Fingers need something cool to hold when they take a magnetic temperature probe off a hot gear. The probe's metal body can reach 200 °C, and the magnet lets go at about 10 N, pulled straight or sideways.

The handle stands on a flat steel strip 10 mm wide, from whose middle an M2.5 stud rises 6.5 mm. Strip and stud get nearly as hot as the body. The user wears gloves and may grip the handle in a hurry, so it shouldn't slip out of the fingers. We need 500 a year, one for each probe.

Heat and grip decide this part. PEEK bears 200 °C and conducts little, where common plastics would soften and a metal knob would burn the hand. At this number it is turned from black rod in one holding, with no mould.

The shape is a stem 5.5 mm thick with an 8.5 mm ball centred 20 mm up. The ball stops gloved fingers slipping off, and the slim stem carries little heat up to it. The base sits fully on the 10 mm strip.

The stem is tapped M2.5 for 7.5 mm, so the 6.5 mm stud never bottoms, and the core hole goes on to 9 mm to give the tap room. About 1.5 mm of wall remains round the thread. A sideways pull of 10 N at the ball bends the hollow foot at 200 N mm/15.6 mm³ = 13 MPa, even if the stud gives no help.

CAD program (OpenSCAD, mm):

```openscad
// Probe handle.

$fn = 96;

PITCH = 0.45;  // M2.5
HANDLE_D = 5.5;
HANDLE_L = 20;
HANDLE_BALL = 8.5;
HANDLE_STUD = 2.5;
HANDLE_THREAD_L = 7.5;
HANDLE_HOLE_L = 9;
eps = 0.01;

module profile() {
    intersection() {
        union() {
            translate([-HANDLE_D / 2, 0])
                square([HANDLE_D, HANDLE_L]);
            translate([0, HANDLE_L])
                circle(d = HANDLE_BALL);
        }
        square([HANDLE_BALL, HANDLE_L + HANDLE_BALL]);
    }
}

module handle() {
    difference() {
        rotate_extrude()
            profile();
        translate([0, 0, -eps])
            cylinder(d = HANDLE_STUD, h = HANDLE_THREAD_L + eps);  // M2.5
        translate([0, 0, -eps])
            cylinder(d = HANDLE_STUD - PITCH, h = HANDLE_HOLE_L + eps);
    }
}

handle();
```
